When a drone's arm folds, its leads are drawn through the hinge. That pull must not reach the plugs at their inner ends; this part holds the leads.

- Place: a 46 mm bore in the hinge's fixed half, against a shoulder that narrows to 36 mm. Two screw tips reach into the bore 17 mm in front of the shoulder.
- Leads: silicone, two of 6.5 mm and one of 3.5 mm. They pass in a row 10 mm off the bore's axis, at 0, -6.8 and -12 mm along the row.
- The leads already have their plugs, so they can't be threaded through closed holes.
- Conditions: 0 to 40 °C, dust and some water.
- 1,800 a year.

Something soft has to pinch three leads without cutting them, so this is a rubber disc cut from 8 mm EPDM sheet. A flat shape needs no mould.

It is 47.5 mm across, 1.5 mm over the bore, and stays in by its own squeeze. The shoulder stops it on one side, and the screw tips keep it from leaving on the other.

The holes are 12 % smaller than the leads: 5.7 mm twice and 3.1 mm. That gives the grip.

One slit, 1 mm wide, runs from the rim through all three holes. The disc opens there and goes round the leads from the side, plugs and all. Pressed into the bore, it is squeezed shut round them.

The model, in build123d:

```python
"""Cable grip. A rubber bung on the shoulder in the hinge's bore: it pinches the leads, so that folding doesn't pull at their plugs. It opens at its slit to take them."""

from collections import namedtuple
from build123d import *

Bore = namedtuple("Bore", "at along d depth tap ream sink", defaults=(0, False, 0))
PITCH = {3: 0.5, 4: 0.7, 5: 0.8, 6: 1.0, 8: 1.25}
UP = (0, 0, 1)
FROM_BASE = (Align.CENTER, Align.CENTER, Align.MIN)
POWER_LEAD, SIGNAL_LEAD, CORE_OFFSET, CORE_DROPS = 6.5, 3.5, 10, (0, -6.8, -12)  # an arm's three leads lie in a row beside the bore's axis
GRIP_T, GRIP_D, GRIP_PINCH, GRIP_SLIT = 8, 47.5, 0.88, 1


def drill(holes):
    """Cuts Bores from the part that is being built."""
    cuts = []
    for hole in holes:
        plane = Plane(hole.at, z_dir=hole.along)
        cuts += [Solid.make_cylinder(hole.d / 2, hole.tap or hole.depth, plane)]
        if 0 < hole.tap < hole.depth:
            cuts += [Solid.make_cylinder((hole.d - PITCH[hole.d]) / 2, hole.depth - hole.tap, plane.offset(hole.tap))]
        if hole.sink:
            cuts += [Solid.make_cone(hole.sink / 2, 0, hole.sink / 2, plane)]
    add(cuts, mode=Mode.SUBTRACT)


def block(low, high, mode=Mode.ADD):
    with Locations(low):
        Box(*(b - a for a, b in zip(low, high)), align=Align.MIN, mode=mode)


with BuildPart() as grip:
    Cylinder(GRIP_D / 2, GRIP_T, align=FROM_BASE)
    drill([Bore((CORE_OFFSET, drop, 0), UP, GRIP_PINCH * d, GRIP_T) for d, drop in zip((POWER_LEAD, POWER_LEAD, SIGNAL_LEAD), CORE_DROPS)])
    block((CORE_OFFSET - GRIP_SLIT / 2, CORE_DROPS[-1], 0), (CORE_OFFSET + GRIP_SLIT / 2, GRIP_D, GRIP_T), Mode.SUBTRACT)

result = grip.part
```
